Needed: the driven pulley for an alternator on a petrol mower, 500 a year. The engine's pulley has a datum diameter of 118 mm and turns at 2,800 rpm. The alternator should run between 3,800 and 4,000 rpm and takes about 5.4 N m. The belt is a narrow V-belt of section XPA, 12.7 mm wide.

The alternator's shaft is 17 mm with a 5 x 5 x 14 mm key, and projects 19 mm from its shoulder. The belt's middle must run 10 mm from that shoulder. An M6 screw in the shaft's end, with a 25 mm washer, holds the pulley. Dust and damp reach it from below.

118 x 2,800 / 85 gives 3,890 rpm, so the datum diameter is 85 mm and the outside 90.5 mm. At that size an SPA groove has 34 degree flanks; it is 13.8 mm deep.

The pulley is 20 mm wide with the groove in its middle, which puts the belt 10 mm from the shoulder. It also stands 1 mm past the shaft's end, so the washer clamps the pulley and not the shaft.

The bore is 17.02 mm, H7, with a broached keyway. At 5.4 N m the key pushes with about 635 N on some 19 mm2 of the hub, or 33 MPa, which S235 bears easily. A solid turned disc is simplest at this number. It is zinc plated except in the bore, where plating would spoil the fit.

CAD program (CadQuery, mm):

```python
"""Alternator pulley."""

import math
import cadquery as cq

BORE_OVER = 0.02  # a hub's bore is so much over the standard size of a bought unit's keyed shaft, and is left bare
BELT_W = 12.7
BELT_OUT = 2.75
GROOVE_DEEP = 13.8
GROOVE_ANGLE = 34
ALTERNATOR_PULLEY_D = 85
PULLEY_W = 20
ALTERNATOR_SHAFT_D = 17
ALTERNATOR_KEY = (5, 5, 14)


def keyway_reach(shaft_d, key):
    """From the axis to the roof of a hub's keyway."""
    return round(shaft_d / 2 + key[1] * 0.45 + 0.1, 1)


def groove(pitch_d):
    """The corners of the groove in a pulley whose lower face is z = 0, from below upward."""
    rim, deep = pitch_d / 2 + BELT_OUT, GROOVE_DEEP
    low = BELT_W / 2 - deep * math.tan(math.radians(GROOVE_ANGLE / 2))
    return [(r, PULLEY_W / 2 + z) for r, z in ((rim, -BELT_W / 2), (rim - deep, -low), (rim - deep, low), (rim, BELT_W / 2))]


def keyed_boss(profile, shaft_d, key, high):
    """A turned piece from z = 0 to high, bored and broached for a keyed shaft."""
    r = (shaft_d + BORE_OVER) / 2
    keyway = cq.Workplane("XY").box(keyway_reach(shaft_d, key), key[0], high, centered=(False, True, False))
    return (
        cq.Workplane("XZ")
        .polyline([(r, 0.5), (r + 0.5, 0), *profile, (r + 0.5, high), (r, high - 0.5)])
        .close()
        .revolve(360, (0, 0, 0), (0, 1, 0))
        .cut(keyway)
    )


pitch_d = ALTERNATOR_PULLEY_D
shaft_d = ALTERNATOR_SHAFT_D
key = ALTERNATOR_KEY

rim = pitch_d / 2 + BELT_OUT

result = keyed_boss([(rim, 0), *groove(pitch_d), (rim, PULLEY_W)], shaft_d, key, PULLEY_W)
```
